In a prosthetic thumb, this link joins the motor segment rigidly to the hollow thumb tip, bent 9° toward the palm. From the joint's centre, with z along the motor segment and y to the back, the segment ends in a drum 12.2 mm wide and 6.1 mm in radius, its rims rounded to 4 mm, with a 1.3 mm recess in each side, drilled across for a 2 mm pin at the centre and 1.5 mm grooved pins at y ±2.3, z 4, all 14 mm long. The tip starts 9.5 mm out along the bent axis; its cavity is 6.3 mm wide, 7 mm deep and 12 mm long, and two 1.6 mm thread-forming screws enter from the side 12.3 and 16.8 mm out, 1.7 mm to the palm side of that axis. The pad, 29 mm out, is pressed with up to 16 N; 300 a year, worn bare or gloved.

The joint never moves, so the yoke needs stiffness and a closed look rather than bearings. It is printed in PA12, which forms the fork, its inner pads and the curved cover in one piece.

Two cheeks, 1 mm thick and 14.6 mm apart outside, straddle the drum. Pads on their inner faces fill the drum's recesses and bring the wall at the lock pins to about 2.2 mm. The centre pin has 0.09 mm of play in the yoke's 2.09 mm bore, so the two lock pins, 4.6 mm apart, hold the tip by themselves. The pad is 25 mm beyond them: 16 N × 25 mm = 0.40 N m. Each pin takes about 87 N, shared by both cheeks, and its 14 mm reach 2 mm into each: 44 / (1.5 × 2) = 15 MPa, which PA12, with a strength of about 45 MPa, bears.

The lock pins' holes are printed at 1.49 mm and drilled to the pins' 1.5 mm, so that the pins' ridges grip. On the palm side a lip runs back over the drum and covers the joint, where objects would catch.

A tang of 6 x 6.7 mm enters the tip. Its 1.3 mm cross holes take the two screws, and a chamfered end helps it in.

The part in build123d (millimetres):

```python
"""Thumb yoke. Origin at the joint's centre, Z along the bent tip, 9 degrees from the motor segment.

The fingers' hinged yokes share this code: what stands under "if finger" is theirs, and isn't built here.
"""

import functools
from math import cos, radians, sin
from build123d import *

ADD, CUT, KEEP = Mode.ADD, Mode.SUBTRACT, Mode.INTERSECT


def polar(r, angle):
    return r * cos(radians(angle)), r * sin(radians(angle))


OPEN = 22
SHUT = 112
TENDON_RATIO = 1.09
THUMB_TIP_BEND = 9
CLEAN_UP = 0.01  # what the drill takes out of a printed hole
MOTOR_Y = 13.3
COLLAR_TOP = 6.5
TUBE_R = 6.1
HEAD_R = 5.8
HEAD_ROUND = 4
SEGMENT_LONG = 42
PIN_D, JOINT_PIN_D, JOINT_BORE, GROOVE_HALF = 1.5, 2, 2.09, 1.5
PIN_HOLE = PIN_D - CLEAN_UP
JOINT_HOLE = JOINT_PIN_D - CLEAN_UP
BOSS_IN = 5
BOSS_R = 2
THUMB_PINS = [(2.3, 4), (-2.3, 4)]
STRAIGHT_Z, STRAIGHT_ROUND = 4.2, 2.5  # fingers only: their yoke meets a shoulder there when the joint is straight
CHEEK_IN, CHEEK_OUT, CHEEK_R, YOKE_END = 6.3, 7.3, 5, 9.5
YOKE_SPARE = 4  # fingers only: degrees that their hinged joint has to spare
TANG_HALF, TANG_Y, TANG_END = 3, (-3.5, 3.2), 21.2
TENDON_PIN, TANG_PIN = (-0.5, 7.9), (1.5, 19.3)
SLEEVE_SCREWS = [(-1.7, 12.3), (-1.7, 16.8)]
YOKE_ROWS = [(-0.5, 7.2, -4.9, 4.9, 6), (3.5, 7.2, -5.2, 6, 4), (6.5, 6.9, -5.2, 6, 3.2), (YOKE_END, 5.8, -5.2, 5.7, 2.8)]
THUMB_LIP_ROWS = [(-8.5, 7.3, -10.3, 6, 2.8), (0, 7.3, -8.5, 6, 2.8), (YOKE_END - 0.5, 5.6, -5, 5.5, 2.8)]


def both(half):
    return -half, half


def profile(plane, corners):
    """A closed outline through corners (u, v) or (u, v, radius)."""
    with BuildSketch(plane) as sketch:
        with BuildLine():
            Polyline(*[c[:2] for c in corners], close=True)
        make_face()
        for u, v, radius in [c for c in corners if len(c) == 3]:
            fillet(sketch.vertices().sort_by_distance((u, v, 0))[0], radius)
    return sketch.sketch


def slab_y(corners, y, mode=ADD):
    """An outline in (x, z), extruded over the span y."""
    extrude(profile(Plane.XZ.offset(-y[0]), corners), y[1] - y[0], dir=(0, 1, 0), mode=mode)


def slab_z(corners, z, mode=ADD):
    """An outline in (x, y), extruded over the span z."""
    extrude(profile(Plane.XY.offset(z[0]), corners), z[1] - z[0], dir=(0, 0, 1), mode=mode)


def oblong(u, v, radius):
    return [(u[0], v[0], radius), (u[1], v[0], radius), (u[1], v[1], radius), (u[0], v[1], radius)]


def brick(x, y, z, mode=ADD):
    with Locations((x[0], y[0], z[0])):
        Box(x[1] - x[0], y[1] - y[0], z[1] - z[0], align=Align.MIN, mode=mode)


def round_x(d, at, x, mode=CUT):
    """A hole, or with ADD a boss, along X at (y, z)."""
    with Locations((sum(x) / 2, *at)):
        Cylinder(d / 2, x[1] - x[0], rotation=(0, 90, 0), mode=mode)


def full(angle, n):
    """The point of a unit superellipse at that angle; n = 2 is a circle, 6 nearly a square."""
    u, v = polar(1, angle)
    r = (abs(u) ** n + abs(v) ** n) ** (-1 / n)
    return u * r, v * r


def ring_face(points, angles):
    return Face(Wire([Edge.make_spline([Vector(p) for p in points], periodic=True, parameters=[*angles, angles[0] + 360])]))


def oval(z, half, y0, y1, n, mid=None, n_back=None):
    """A section of a finger."""
    mid = (y0 + y1) / 2 if mid is None else mid
    angles = range(-90, 270, 15)
    unit = [full(a, n_back if n_back and 0 < a < 180 else n) for a in angles]
    return ring_face([(half * u, mid + v * (y1 - mid if v > 0 else mid - y0), z) for u, v in unit], angles)


@functools.cache
def barrel(radius, half, edge):
    """A drum about X with rounded rims."""
    with BuildPart() as drum:
        revolve(profile(Plane.XY, [(-half, 0), (-half, -radius, edge), (half, -radius, edge), (half, 0)]), Axis.X)
    return drum.part


@functools.cache
def tube(length, finger, grow=0):
    """The outside of the motor segment: round on the back, deeper on the palm side for the motor's leads."""
    rows = [(COLLAR_TOP - 1, 10, 0.5, 0.5), (7.4, 8.6, 0.35, 0.5), (9, 8.1, 0.25, 0.5), (13, 7.6, -0.05, 0.5), (length - 8, 7.3, -0.05, 0.5),
            *[(length + z, depth, -0.05, 0.5) for z, depth in ([(-5, 7), (-3, 5.5)] if finger else [(-3.4, 7)])], (length - 1, 5.5, -0.15, 0.15)]
    with BuildPart() as body:
        loft([oval(z, TUBE_R + flare + grow, MOTOR_Y - depth - grow, MOTOR_Y + TUBE_R + back + grow, 2.8, MOTOR_Y, 2) for z, depth, flare, back in rows], ruled=True)
    return body.part


def yoke_window():
    return oblong(both(CHEEK_IN), (-12, STRAIGHT_Z), STRAIGHT_ROUND)


finger = False

bend = TENDON_RATIO * (SHUT - OPEN) + YOKE_SPARE if finger else THUMB_TIP_BEND
segment = Rot(-bend, 0, 0) * Pos(0, -MOTOR_Y, -SEGMENT_LONG)
with BuildPart() as lip:
    loft([oval(*row) for row in THUMB_LIP_ROWS])
    slab_y(oblong(both(4.4), (THUMB_LIP_ROWS[0][0] + 0.1, YOKE_END + 3), 2.5), (-12, -2), KEEP)
with BuildPart() as fork:
    loft([oval(*row) for row in YOKE_ROWS])
    add(barrel(CHEEK_R, CHEEK_OUT, 0.7))
    brick(both(CHEEK_IN), both(8), (-8, 1), CUT)
    if finger:
        slab_y(yoke_window(), (0, 8), CUT)
    else:
        add(lip.part)  # covers the fixed joint
    add(barrel((HEAD_R if finger else TUBE_R) + 0.35, CHEEK_IN, HEAD_ROUND), mode=CUT)
    add(segment * tube(SEGMENT_LONG, finger, 0.2), mode=CUT)
    slab_z(oblong(both(TANG_HALF), TANG_Y, 1), (YOKE_END - 0.5, TANG_END))
    chamfer(fork.edges().group_by(Axis.Z)[-1], 0.4)
    for span in ((-CHEEK_IN, -BOSS_IN), (BOSS_IN, CHEEK_IN)):
        if finger:
            round_x(2 * BOSS_R, (0, 0), span, ADD)
        else:
            with Locations(Rot(-bend, 0, 0)):
                brick(span, both(3.7), (-BOSS_R, 5.3))
    round_x(JOINT_BORE, (0, 0), both(CHEEK_OUT))
    for side in (-1, 1):
        round_x(5, (0, 0), sorted((side * (CHEEK_OUT - 0.15), side * CHEEK_OUT)))
    for screw in SLEEVE_SCREWS:
        round_x(1.3, screw, both(TANG_HALF))
    if finger:
        brick(both(GROOVE_HALF), (-0.2, 8), (0, TANG_END), CUT)  # spring slot
        brick(both(GROOVE_HALF), (-8, 0), (0, YOKE_END + 0.3), CUT)  # tendon slot
        round_x(JOINT_HOLE, TENDON_PIN, both(CHEEK_OUT))
        round_x(PIN_HOLE, TANG_PIN, both(TANG_HALF))
    else:
        with Locations(Rot(-bend, 0, 0)):
            for pin in THUMB_PINS:
                round_x(PIN_HOLE, pin, both(CHEEK_OUT))

result = fork.part
```
